A white lamp on top of the right steering pod shows people where the mower is. You design the clear piece that carries its light to the pod's edge. x runs rearwards and y outwards from the steering axis, z up from the pod's roof.

The roof's edge runs straight along y 35, turns the front corner at x −32, y 35 with a 15 mm radius, and goes on towards x −48, y −26. The roof is flat from 2.2 mm inside that edge. The pod's lid leaves a band free, 10 mm wide from the edge, from x 28 on the outer side round the corner to y −20 on the front. The lid is 6 mm high. The LED strip lies under it: 36 long, centred on x 0, 1.6 high, shining outwards from y 23. Tape holds the lid and this piece to the roof.

Sun, rain and a hose. 30,000 a year.

The light has to enter from the side and leave towards people in front of and beside the mower. So the guide is one strip that follows the roof's edge round the front corner, about 6.7 mm wide at its foot, with 0.3 mm left to the lid.

Its inner wall is 3.6 mm high and stands 2.3 mm from the LEDs, so it covers their full 1.6 mm height. Towards the edge the strip goes down in three steps, each 1.2 mm high and set 1.3 mm further out. The risers lean by 10° and face outwards, so light that crosses the strip leaves through them and shows as three lines.

The brief's LEDs serve only people beside the mower: they shine outwards and end at x −18, and their light crosses the outer arm instead of running round the corner, so alone they leave the front arm, about 40 mm long, nearly dark to people in front. The lamp's designer is therefore asked for a second 36 mm LED strip under the lid, wired to the first. It lies parallel to the front arm, centred on y 0, 2.3 mm behind the arm's inner wall, and shines forwards through the same three steps. That leaves about 3 mm between the two strips.

Polycarbonate is clear and tough enough for a piece on an exposed corner. It has to be a UV-stabilised grade, since the plain one yellows in the sun. It is moulded in a polished cavity, since a rough face would scatter the light as it enters. The leaning risers also let it out of the mould without marks.

The model, in CadQuery:

```python
"""Right light guide. The brief's origin is at x -392, y 191, z 241 here; the axes run the same way."""

import math
import cadquery as cq

POD_PLAN = [(-454, 81, 12), (-440, 165, 200), (-424, 226, 15), (-350, 226, 15), (-366, 81, 12)]
POD_TOP = [(-453, 87, 12), *POD_PLAN[1:4], (-365.3, 87, 12)]
POD_ROOF = 241
POD_HEIGHT = 247
LIGHT_ZONE, LIGHT_WIDTH = [(-460, 171, 0), (-410, 171, 0), (-364, 208, 0), (-364, 250, 0), (-460, 250, 0)], 9.5


def slope(angle):
    return math.tan(math.radians(angle))


def outline(corners, at=0, inset=0):
    """A wire with rounded corners, square to z; inset draws its edges in."""
    points = [cq.Vector(u, v, 0) for u, v, _ in corners]
    hand = math.copysign(1, sum(a.cross(b).z for a, b in zip(points, points[1:] + points[:1])))
    bends = []
    for k, p in enumerate(points):
        a, b = (p - points[k - 1]).normalized(), (points[(k + 1) % len(points)] - p).normalized()
        turn = math.atan2(a.cross(b).z, a.dot(b))
        p = p + cq.Vector(-a.y - b.y, a.x + b.x, 0) * (hand * inset / (1 + a.dot(b)))
        r = corners[k][2] and max(corners[k][2] - inset * math.copysign(1, turn * hand), 0.4)
        reach = r * math.tan(abs(turn) / 2)
        bends.append(
            [p - a * reach, p + (b - a).normalized() * (r / math.cos(turn / 2) - r), p + b * reach] if r else [p]
        )
    start = bends[0][0]
    wire = cq.Workplane("XY", origin=(0, 0, at)).moveTo(start.x, start.y)
    for k, bend in enumerate(bends):
        if k:
            wire = wire.lineTo(bend[0].x, bend[0].y)
        if len(bend) == 3:
            wire = wire.threePointArc((bend[1].x, bend[1].y), (bend[2].x, bend[2].y))
    return wire.close().val()


def drafted(wide, narrow, inset=0, angle=1):
    """Two levels with draft between them."""
    return [(wide, inset), (narrow, inset + abs(narrow - wide) * slope(angle))]


def taper(corners, levels):
    """One outline lofted through levels."""
    return cq.Workplane(obj=cq.Solid.makeLoft([outline(corners, at, inset) for at, inset in levels], True))


def light_strip():
    zone = taper(LIGHT_ZONE, drafted(POD_ROOF, POD_HEIGHT + 1, 0, 2))
    return zone.cut(taper(POD_TOP, drafted(POD_HEIGHT + 1, POD_ROOF, LIGHT_WIDTH, 2)))


def make_right_light_guide():
    guide = taper(POD_TOP, drafted(POD_ROOF, POD_ROOF + 1.2, 3, 10))
    for step in range(1, 3):
        guide = guide.union(taper(POD_TOP, drafted(POD_ROOF, POD_ROOF + 1.2 * (step + 1), 3 + 1.3 * step, 10)))
    return guide.intersect(light_strip())


result = make_right_light_guide()
```
